- Job: borders one side of the battery bay in a small field rover's welded steel frame, and anchors one rod of the battery hold-down.
- Datum: the frame's underside is height 0; x is measured from the rover's centre line, y from the middle of the bay.
- Cross members: their facing sides lie at y = ±170 mm, from height 0 to 25 mm.
- Battery tray: its upright side lies at x = 175 mm, 25 mm high, and needs support along its length.
- Floor sheet: lies against height 0.
- Cable tray: lies on height 25 mm, from x = 196 mm outward.
- Hold-down rod: M8, upright, at x = 187.5 mm, y = 0. It enters from above and pulls up with 600 N at worst.
- Environment: inside a ventilated body, some damp, constant vibration.
- Quantity: 2 a year.

The bearer has to fill a 340 mm gap, stay level with its neighbours and give a thread to a rod that pulls upward at mid-span. Square S235 tube of 25 x 25 x 1.6 mm matches the 25 mm height exactly, so tray and floor meet flat faces, and the cable tray clears its rounded edge. It is sawn to 340 mm, welded between the cross members and along the tray, and painted with the frame.

A 1.6 mm wall is too thin to tap for M8. An 11 mm hole in the middle of the top wall takes a blind rivet nut instead.

Treated as simply supported, the tube sees 600 × 340 / 4 = 51 N m right at that hole. The section left there has a modulus of about 720 mm³, so the stress is about 71 MPa, well below the steel's 235. The welds to the tray stiffen it further.

The part in CadQuery (millimetres):

```python
"""Battery bearer.

Drawn along x, top wall up, with the origin at the tube's middle. In the frame it lies along y, and that origin is at x = 187.5, y = 0, height 12.5.
"""

import cadquery as cq

TUBE, TUBE_WALL, TUBE_R = 25, 1.6, 3  # steel frame
BAY_L = 340  # battery bay, between the inner cross members
ROD_HOLE = 11  # M8 rivet nut

bore = (
    cq.Workplane("XY")
    .box(BAY_L, TUBE - 2 * TUBE_WALL, TUBE - 2 * TUBE_WALL)
    .edges("|X")
    .fillet(TUBE_R - TUBE_WALL)
)

tube = (
    cq.Workplane("XY")
    .box(BAY_L, TUBE, TUBE)
    .edges("|X")
    .fillet(TUBE_R)
    .cut(bore)
    .faces(">Z")
    .workplane()
    .hole(ROD_HOLE, 2 * TUBE_WALL)
)

result = tube
```
